We need a part that holds a small gearmotor down on a robot's deck, a 1.6 mm circuit board that is open from below.

Datum: deck top, under the motor's axis, x toward the wheel. The motor lies along x from −12.5 to 11.5, 12 mm wide and 10 mm high. Inward of x = 2.5 its sides are round, which leaves flats 6.6 mm wide above and below. Its gearbox has an open gap between two plates from x = 3.3 to 5.5. A rubber pad, 7 × 3 × 1 mm, goes on top of the motor at x = −1.5. Squeezed by 0.2 mm, it presses with about 18 N.

The deck is free from x = −9 to 7.5 within y = ±11, and from x = −4 to 7.5 out to y = ±14.

The wheel pushes up with 0.7 N at x = 18.5. The stalled motor twists with 0.048 N m. It mustn't slide along x. Dry classroom; 10,000 a year.

The pad does the holding, so the bracket is a stiff bridge whose feet lie flat on the deck. The pad's seat is 10.8 mm up, which squeezes it by 0.2 mm. Its 18 N acts about 4.8 mm from the edge that the motor would tip over and resists about 86 N mm, against 48 from a stall. About the motor's inner end it gives 18 × 11 = 198 N mm, against 0.7 × 31 = 22 from the wheel.

A key 2.1 mm wide drops 0.8 mm into the gearbox gap and stops sliding.

At 10,000 a year I mould it in ABS, with 1.2 mm walls and 1.5 mm of roof over the pad. The tunnel, key and pad channel all open downward, so one core forms them. The ends lean 3° where that core shuts off.

Two ears take M2 screws from below, 18.8 mm apart. Hexagon pockets, 4.2 mm across flats, keep the lock nuts from turning.

The model, in build123d:

```python
"""Motor bracket."""

from build123d import *

UP = (Align.CENTER, Align.CENTER, Align.MIN)
DRAFT = 1  # degrees, on moulded walls
SHUT_OFF = 3  # degrees, on the edges of openings where a mould's halves slide shut on each other
M2_CLEAR = 2.3
NUT_AF = 4
CORNER_R = 0.5  # inside corners of mouldings
MOTOR_W = 12
MOTOR_H = 10
GEARBOX_L = 9
MOTOR_X = 34.5  # the gearbox's front, from the robot's middle
PLATE_T, MID_PLATE = 0.8, 5.2  # MID_PLATE: behind the front
BRACKET_X, BRACKET_L, BRACKET_WALL, BRACKET_ROOF = 23, 12.5, 1.2, 1.5  # BRACKET_X: this part's origin, from the robot's middle; BRACKET_L: at its feet
EAR_Y, EAR_D, EAR_H, EAR_FLOOR = 9.4, 7.2, 4.4, 1.8
PAD_T = 1
PAD_SQUEEZE = 0.2  # with the feet flat on the board; it then presses with about 18 N
PAD_SEAT = MOTOR_H + PAD_T - PAD_SQUEEZE
KEY_W, KEY_H = 5, 0.8  # drops between the gearbox's plates


def bracket_side():
    """The bracket's body, seen along y; its ends lean, as the motor's tunnel opens in them."""
    with BuildSketch(Plane.XZ) as side:
        Trapezoid(BRACKET_L, PAD_SEAT + BRACKET_ROOF, 90 - SHUT_OFF, align=(Align.CENTER, Align.MIN))
    return side.sketch


room, ceiling = MOTOR_W + 0.1, MOTOR_H + 0.1
gap_from, gap_to = MOTOR_X - GEARBOX_L + PLATE_T - BRACKET_X, MOTOR_X - MID_PLATE - PLATE_T - BRACKET_X
with BuildPart() as bracket:
    with BuildSketch():
        Rectangle(BRACKET_L, room + 2 * BRACKET_WALL + 0.3)
    extrude(amount=PAD_SEAT + BRACKET_ROOF, taper=DRAFT)
    extrude(bracket_side(), amount=MOTOR_W, both=True, mode=Mode.INTERSECT)
    fillet(bracket.edges().group_by(Axis.Z)[-1].filter_by(Axis.X), BRACKET_WALL)
    with BuildSketch():
        SlotCenterToCenter(2 * EAR_Y, EAR_D, rotation=90)
    extrude(amount=EAR_H, taper=DRAFT)
    with BuildSketch(Plane.YZ) as tunnel:
        Trapezoid(room + 0.3, ceiling, 90 - 0.6, align=(Align.CENTER, Align.MIN))
        fillet(tunnel.vertices().group_by(Axis.Y)[-1], CORNER_R)
        with Locations((0, ceiling)):
            Trapezoid(KEY_W + 1.6, PAD_SEAT - ceiling, 45, align=(Align.CENTER, Align.MIN))  # the pad's channel
    extrude(amount=BRACKET_L, both=True, mode=Mode.SUBTRACT)
    with BuildSketch(Plane.XY.offset(PAD_SEAT)):
        with Locations(((gap_from + gap_to) / 2, 0)):
            Rectangle(gap_to - gap_from - 0.1, KEY_W)
    extrude(amount=MOTOR_H - KEY_H - PAD_SEAT, taper=2 * DRAFT)
    with BuildSketch(Plane.XY.offset(EAR_H)):
        with Locations((0, -EAR_Y), (0, EAR_Y)):
            RegularPolygon(NUT_AF / 2 + 0.1, 6, major_radius=False)  # keeps the nut from turning
    extrude(amount=EAR_FLOOR - EAR_H, taper=DRAFT, mode=Mode.SUBTRACT)
    with Locations((0, -EAR_Y), (0, EAR_Y)):
        Cylinder(M2_CLEAR / 2, EAR_H, align=UP, mode=Mode.SUBTRACT)

result = bracket.part
```
